A small housing on the side of a robot's shoulder holds a battery and a signal module, and its open side needs a removable cover, 120 a year. Seen from outside, and measured from the opening's lower rear corner, the opening is 164 mm long and 121 mm high; four 9 mm posts end level with its rim at 6 and 158 mm along and 10 and 115 mm up, each with a 2.3 mm hole 8.5 mm deep. Below the opening the housing continues 32 mm outward as a hollow shelf, open on top, which the cover must close but not rub on. The units' tops lie just under the rim, so 30 mm must stay free above it for plugs and leads; the arm works in a classroom, where the cover gets knocked by hands.

Plugs need 30 mm above the rim, so this is a deep tray. It stands 38 mm out with 2 mm walls, which leaves 36 inside.

At 120 a year a mould isn't justified, so it is printed in PA12 powder and painted. Printing also allows deep screw wells without draft.

Short screws at the rim hold better than long ones through the whole depth. Each well is 11 mm across, with a 7.5 mm bore down to a 3 mm floor that rests on the housing's post. A 9.5 mm tapping screw then has 6.5 mm in the post, short of the hole's bottom. The wells also stiffen the corners against knocks.

The lower wall covers the shelf's open top and stays 0.4 mm above its edges. The edges round the outer face are rounded to 3 mm, and the wells end 1.5 mm below that face; at 1 mm they would stand 0.2 mm proud of the rounding in six places. The rear face stands 2 mm out, with a bevel up from the seam. Its upper and lower ends slope down to the wall at 45 degrees. Square ends would be 2 mm steps, which hands can catch on, and rounding them to 1 mm would still leave 1 mm upright.

CAD program (CadQuery, mm):

```python
"""Signal lid. x points out of the housing, y forward and z up; the opening's lower rear corner lies at (148, -74, 141)."""

import cadquery as cq


def grid(us, vs):
    return [(u, v) for v in vs for u in us]


def rect(plane, x0, x1, y0, y1):
    return plane.moveTo((x0 + x1) / 2, (y0 + y1) / 2).rect(x1 - x0, y1 - y0)


def side(x):
    """The plane across X at x, with (y, z) as its axes."""
    return cq.Workplane("YZ", origin=(x, 0, 0))


CASE_SPLIT = 148
CASE_OUT = 186
CASE_Y = (-74, 90)
CASE_Z = (48, 262)
CASE_KNEE = 141
CASE_WALL = 2
LID_FACET, LID_RISE = 10, 2  # a bevel leads from the seam up to the lid's rear face
CASE_SCREWS = grid((CASE_Y[0] + 6, CASE_Y[1] - 6), (CASE_KNEE + 10, CASE_Z[1] - 6))

RIM_Z = CASE_KNEE + 0.4
RIM_R = 3.5

lid = (
    rect(side(CASE_SPLIT), *CASE_Y, RIM_Z, CASE_Z[1])
    .extrude(CASE_OUT - CASE_SPLIT)
    .edges("|X")
    .fillet(RIM_R)
    .faces(">X")
    .edges()
    .fillet(3)
)

# the rear face slopes down to the wall on all four sides
base = rect(
    cq.Workplane("XZ", origin=(0, CASE_Y[0], 0)),
    CASE_SPLIT, CASE_OUT - 3, CASE_KNEE + 4, CASE_Z[1] - 4,
)
raised = rect(
    base.workplane(offset=LID_RISE),
    CASE_SPLIT + LID_FACET, CASE_OUT - 3 - LID_RISE, CASE_KNEE + 4 + LID_RISE, CASE_Z[1] - 4 - LID_RISE,
)
lid = lid.union(raised.loft(ruled=True))

cavity = (
    rect(
        side(CASE_SPLIT),
        CASE_Y[0] + CASE_WALL, CASE_Y[1] - CASE_WALL, RIM_Z + CASE_WALL, CASE_Z[1] - CASE_WALL,
    )
    .extrude(CASE_OUT - CASE_SPLIT - CASE_WALL)
    .edges("|X")
    .fillet(RIM_R - CASE_WALL)
)
lid = lid.cut(cavity)

bosses = (
    side(CASE_SPLIT)
    .pushPoints(CASE_SCREWS)
    .circle(5.5)
    .extrude(CASE_OUT - CASE_SPLIT - 1.5)  # ends inside the outer face's rounding
)
lid = (
    lid.union(bosses)
    .copyWorkplane(side(CASE_OUT))
    .pushPoints(CASE_SCREWS)
    .cboreHole(2 * 1.7, 2 * 3.75, CASE_OUT - CASE_SPLIT - 3)
)

result = lid
```
